Please draw the deck that closes the top of a delivery robot's base. It is seen through an open gap above it. Origin on the robot's axis, x sideways, y rearward, mm.

The deck lies on two side frames. Four spacer posts stand on it at (±98, ±95), each with a 9 mm spigot and an M6 bolt that goes on into the frames. A cable duct with a 40 mm spigot stands at (0, 140).

The deck also steadies the tips of four suspension posts. They are 7.9 mm in diameter, lean 20° to the rear going up, and cross the deck's mid-thickness at (±131.5, 5.1 and 115.1). Each pushes sideways with up to 33 N.

Cover brackets hang from it on M4 screws at (±175, −102 and −88) and (±125, 142 and 156). The covers close round its edge at radius 224. Weight is welcome this low. 2,000 a year.

This is a flat disc whose holes do all the work, so it is laser cut from steel S235. With 4 mm of thickness an M4 screw gets nearly six turns, and the brackets need no nuts. The weight, π × 222.5² × 4 mm of steel or 4.9 kg, helps the robot stand. The deck is powder coated because the gap shows it. Silicone plugs keep the powder out of the four post slots and the eight M4 threads. A coat of 0.06 to 0.1 mm on each wall would take 0.12 to 0.2 mm of the 0.2 mm that the post tips have sideways, so that they could jam, and it would clog the threads. The slots' walls stay bare steel, so they are greased when the deck is fitted.

The radius of 222.5 mm leaves 1.5 mm to the covers. Spigot holes have 0.3 mm of play, of which the coat leaves at least 0.1 mm.

The leaning post tips need slots. A 7.9 mm pin at 20 degrees through 4 mm of plate takes 7.9 / cos 20° + 4 × tan 20° = 9.9 mm fore and aft, so the slots are 10.1 × 8.1 mm. That holds each tip closely both ways. It also means that the deck has to be lowered along the posts' lean, and not straight down.

CAD program (build123d, mm):

```python
"""Base deck."""

from math import radians, tan
from build123d import *

CHASSIS_Z = 96
CHASSIS_T = 6
BASE_Z, BASE_T, BASE_R = 248, 4, 222.5  # the skirts close round its edge
CHASSIS_TOP = CHASSIS_Z + CHASSIS_T
FLANGE_X = 98
BRACKET_HOLES = (16, 30)
DUCT_AT = (0, 140)
DUCT_SPIGOT = 40
GAP_SPIGOT = (9, 3)
WHEEL_D = 170
AXLE_Z = WHEEL_D / 2
RAKE = 20
CARRIAGE_X = 131.5
GUIDE_Y = 55
GUIDE_SLOT = (10.1, 8.1)


def corners(x, y, at=(0, 0)):
    return [(at[0] + i * x, at[1] + j * y) for j in (-1, 1) for i in (-1, 1)]


def pair(x, y):
    return [(-x, y), (x, y)]


def slope(angle):
    return tan(radians(angle))


def raked(y, z):
    """Where a line along the slides, which passes y at the axle's height, reaches the height z."""
    return y + (z - AXLE_Z) * slope(RAKE)


GAP_POST_Y = 95
GAP_POSTS, CARRIAGES = corners(FLANGE_X, GAP_POST_Y), pair(CARRIAGE_X, 0)
GUIDE_POSTS = [(x, y) for x, _ in CARRIAGES for y in (-GUIDE_Y, GUIDE_Y)]
FRONT_SKIRT_BRACKETS = [(x, y, BASE_Z, -1) for x, y in pair(175, -118)]
REAR_SKIRT_BRACKETS = [(x, y, BASE_Z, -1) for x, y in pair(125, 172)] + [(x, y, CHASSIS_TOP, 1) for x, y in pair(176, 137)]
CUT = Mode.SUBTRACT


def holes(d, at):
    with Locations(at):
        Circle(d / 2, mode=CUT)


def bracket_holes(brackets, z):
    return [(x, y - reach * (1 if y > 0 else -1)) for x, y, level, _ in brackets if level == z for reach in BRACKET_HOLES]


SKIRT_BRACKETS = FRONT_SKIRT_BRACKETS + REAR_SKIRT_BRACKETS


def guide_slots(size, z):
    """Slots where the guide posts' axes cross a plate whose middle is at this height."""
    with Locations([(x, raked(y, z)) for x, y in GUIDE_POSTS]):
        SlotOverall(*size, rotation=90, mode=CUT)


with BuildPart() as part:
    with BuildSketch():
        Circle(BASE_R)
        holes(DUCT_SPIGOT + 0.3, [DUCT_AT])
        holes(GAP_SPIGOT[0] + 0.3, GAP_POSTS)
        guide_slots(GUIDE_SLOT, BASE_Z + BASE_T / 2)  # plugged while the deck is coated, as the M4 threads are
        holes(4, bracket_holes(SKIRT_BRACKETS, BASE_Z))
    extrude(amount=BASE_T)

result = part.part
```
